Lab staff take this panel off a benchtop bath by hand, without tools, to vacuum the condenser and drain the tank. Sizes in mm: x from the middle, z from the bench, y forward from the front faces of the cabinet's sides, which are 238 apart outside.

- Grommets of 5 bore in those faces, at x = ±104, z = 60 and 400, hold the panel. Their flanges are 2 thick.
- Screw heads, 8 wide and 3.1 high, stand on the same faces at x = ±102, z = 20.5 and 257.
- The deck above has its lower edge at z = 430.5 and its front at y = 36.
- The condenser behind is 160 x 200, its centre at z = 121. It draws in up to 185 m³/h, at 3.5 m/s at most through the panel.
- A drain plug of 20 diameter at x = -55, z = 240 reaches y = 25.
- No gap may admit a 12 mm finger.
- 1,500 a year.

Steel sheet of 1 mm, punched, bent and powder-coated, forms a shallow tray, 238 mm wide and 420.5 high. Its sides are folded in again at the rear by 24 mm. These returns stiffen the long edges and face the grommets. Each has two 4 mm holes for pressed-in ball studs, which pull out of the rubber by hand.

The screw heads are higher than the 2 mm gap that the grommets leave, so the returns have 10 mm holes over them.

The tray is 28 mm deep. Its inner face lies at y = 29, 4 mm ahead of the drain plug.

In front of the condenser are 306 vents, 7.5 mm square, with webs of 2.5 mm. They open 306 x 56 = 17,100 mm², so 185 m³/h enters at 3.0 m/s, and their 10.6 mm diagonal stops a finger.

Top and bottom have no flange. The top edge is 1 mm below the deck's rim, and the bottom is 9 mm above the bench, too low for a finger.

The model, in CadQuery:

```python
"""Front panel. Its origin is the middle of the front face's lower edge, at y = 30 and z = 9 of the brief."""

import cadquery as cq

THIN = 1
BEND_R = 1.5
DECK_L = 485
DECK_Z = 448
RIM = 17.5
CASE_W, REAR, SEAM, SEAM_GAP = 238, 6, 450, 2
FRONT, SIDE_END = DECK_L - REAR, SEAM - SEAM_GAP / 2
BASE_Z, CRADLE_Z = 10, 268
CASE_Z = BASE_Z - THIN
TUCK = 5  # the cabinet's sides rise this far behind the deck's rim; the panel stops below it
CASE_H = DECK_Z - RIM + TUCK - CASE_Z
VENT = 7.5
RETURN = 24
FRONT_VENTS = ((0, 121), 10, 17, 18)


def pairs(x, *ys):
    return [(side * x, y) for y in ys for side in (-1, 1)]


FRONT_SCREWS, CATCHES = pairs(102, BASE_Z + 10.5, CRADLE_Z - 11), pairs(104, 60, 400)  # x and z


def wall(y, z0=0):
    """Plane for the product's x and z on a piece whose origin lies at z0."""
    return cq.Workplane("XZ", origin=(0, y, -z0))


height, depth = CASE_H - TUCK - 1, FRONT - SIDE_END - SEAM_GAP

# The folded sheet: front, sides and returns
inside = (
    cq.Workplane("XY", origin=(0, -depth / 2, 0))
    .rect(CASE_W - 2 * THIN, depth - 2 * THIN)
    .extrude(height)
    .edges("|Z")
    .fillet(BEND_R)
)
opening = (
    cq.Workplane("XY", origin=(0, -depth, 0))
    .rect(CASE_W - 2 * RETURN, 4 * THIN)
    .extrude(height)
)
panel = (
    cq.Workplane("XY", origin=(0, -depth / 2, 0))
    .rect(CASE_W, depth)
    .extrude(height)
    .edges("|Z")
    .fillet(BEND_R + THIN)
    .cut(inside)
    .cut(opening)
)

middle, pitch, columns, rows = FRONT_VENTS
vents = (
    wall(0, CASE_Z)
    .center(*middle)
    .rarray(pitch, pitch, columns, rows)
    .rect(VENT, VENT)
    .extrude(2 * THIN)
)
catches = wall(-depth, CASE_Z).pushPoints(CATCHES).circle(4 / 2).extrude(-2 * THIN)
screws = wall(-depth, CASE_Z).pushPoints(FRONT_SCREWS).circle(10 / 2).extrude(-2 * THIN)  # clears their heads

result = panel.cut(vents).cut(catches).cut(screws)
```
